Refrigerator shelves slide on ledges formed in the plastic side walls. Every ledge needs a stop, so that a shelf drawn forward cannot fall out. The stops go in from behind the wall before foam is poured there.
- Each side has ten ledges at 32 mm pitch. Each has a 6.2 mm hole through its tip; the holes are in line, and the ledges are hollow behind.
- The wall's rear face lies 18.8 mm behind the tips.
- The shelf's rear bar ends 4.9 mm short of the tips when centred, and the shelf can shift 4.9 mm sideways. The bar's lower edge is level with the holes' centres. An ear at each end rises 22 mm above that edge, to catch the next pegs up if a loaded shelf tips forward.
- A shelf with 45 kg on it, drawn by hand, must stop. Lifted 5 mm at the rear, it must pass.
- Stay within 28 mm behind the tips, to leave room for insulation.
- One design for left and right, 24,000 a year.

Ten loose pegs would have to be placed and held one by one. Here they stand on one strip, 304 × 16 × 3 mm, moulded with them in ABS, and all enter together.

**Reach.** The pegs stand 7 mm out of the ledges. A centred shelf meets them with 7 − 4.9 = 2.1 mm on each side. Pushed fully sideways, it misses one peg but meets the other with its whole 7 mm. Pegs under 4.9 mm would let a centred shelf slide past.

**Thickness.** They taper from 5.7 mm at the strip to 5.2 mm at the tip, which frees them from the mould. In the ledge's skin they measure about 5.4 mm. The 0.8 mm of play lets ten pegs find ten holes; it has to be sealed before foaming. Their tops stand 2.6 mm above the bar's lower edge, so a 5 mm lift clears them. The bar's ears then still pass 32 − 2.7 − 22 − 5 = 2.3 mm below the next pegs up.

The strip lies 0.6 mm behind the wall. Half a turn fits it to the other side.

The model, in build123d:

```python
"""Stop comb. Foamed in behind a side wall, once hot-melt has sealed the play in its holes. Its pegs stand out of the ribs as the shelves' pull-out stops, which the liner's tool could not leave.
Drawn for the right wall: x = 0 is the cabinet's middle, the ledges' tips lie at x = 219.9, and the pegs point to -X. y = 0 and z = 0 are the strip's middle, with z up."""

import math
from build123d import *

DRAFT = 0.5
LINER_T = 1.6
LINER_HALF = 241
SIDE_DRAFT = 1.05
RIB_Z = 299
RIB_PITCH = 32
RIBS = 10
RIB_DEPTH = 17
PEG_D = 5.5
PEG_PROUD = 7
PEG_Y = 225
PEG_DROP = 6
COMB_T = 3
PEGS = [(PEG_Y, RIB_Z + k * RIB_PITCH - PEG_DROP) for k in range(RIBS)]


def tan(degrees):
    return math.tan(math.radians(degrees))


def poly(points, r=0, grow=0):
    """A sketch from its corners; a third number is that corner's radius."""
    if sum(a[0] * b[1] - a[1] * b[0] for a, b in zip(points, points[1:] + points[:1])) < 0:
        points = points[::-1]
    with BuildSketch() as sketch:
        Polygon(*[p[:2] for p in points], align=None)
        for u, v, *own in points:
            if radius := own[0] if own else r:
                fillet(sketch.vertices().sort_by_distance((u, v, 0))[0], radius)
        if grow:
            offset(amount=grow, kind=Kind.INTERSECTION)
    return sketch.face()


def rect(u0, u1, v0, v1, r=0, grow=0):
    return poly([(u0 - grow, v0 - grow), (u1 + grow, v0 - grow), (u1 + grow, v1 + grow), (u0 - grow, v1 + grow)], r and r + grow)


def oblong(w, h, r=0, grow=0):
    return rect(-w / 2, w / 2, -h / 2, h / 2, r, grow)


def discs(d, places=((0, 0),)):
    return [Pos(u, v) * Face(Wire.make_circle(d / 2)) for u, v in places]


def prisms(axis, start, end, sketches, draft=0, r=0):
    """Sketches in the other two axes, extruded from start to end and narrowing by the draft; r rounds the end."""
    plane = {"x": Plane.YZ.offset(start), "y": Plane.XZ.offset(-start), "z": Plane.XY.offset(start)}[axis]
    run = (0, 0, abs(end - start))
    faces = sketches if isinstance(sketches, list) else [sketches]
    solids = [Solid.extrude_taper(f, run, draft) if draft else Solid.extrude(f, run) for f in faces]
    if r:
        solids = [s.fillet(r, s.faces().sort_by(Axis.Z)[-1].edges()) for s in solids]
    return [plane.location * (s if (end > start) != (axis == "y") else s.mirror(Plane.XY)) for s in solids]


def pad(*extrusion):
    add(prisms(*extrusion))


def wall_x(y):
    return LINER_HALF - y * tan(SIDE_DRAFT)


RIB_TIP, COMB_X, COMB_Z = wall_x(PEG_Y) - RIB_DEPTH, wall_x(PEG_Y) + LINER_T + 0.8, (PEGS[0][1] + PEGS[-1][1]) / 2

with BuildPart() as part:
    pad("x", COMB_X, COMB_X + COMB_T, oblong(16, RIBS * RIB_PITCH - 16, 4))
    pad("x", COMB_X, RIB_TIP - PEG_PROUD, discs(PEG_D + 0.2, [(0, z - COMB_Z) for _, z in PEGS]), DRAFT)
    fillet(part.edges().group_by(Axis.X)[0], 0.5)

result = part.part
```
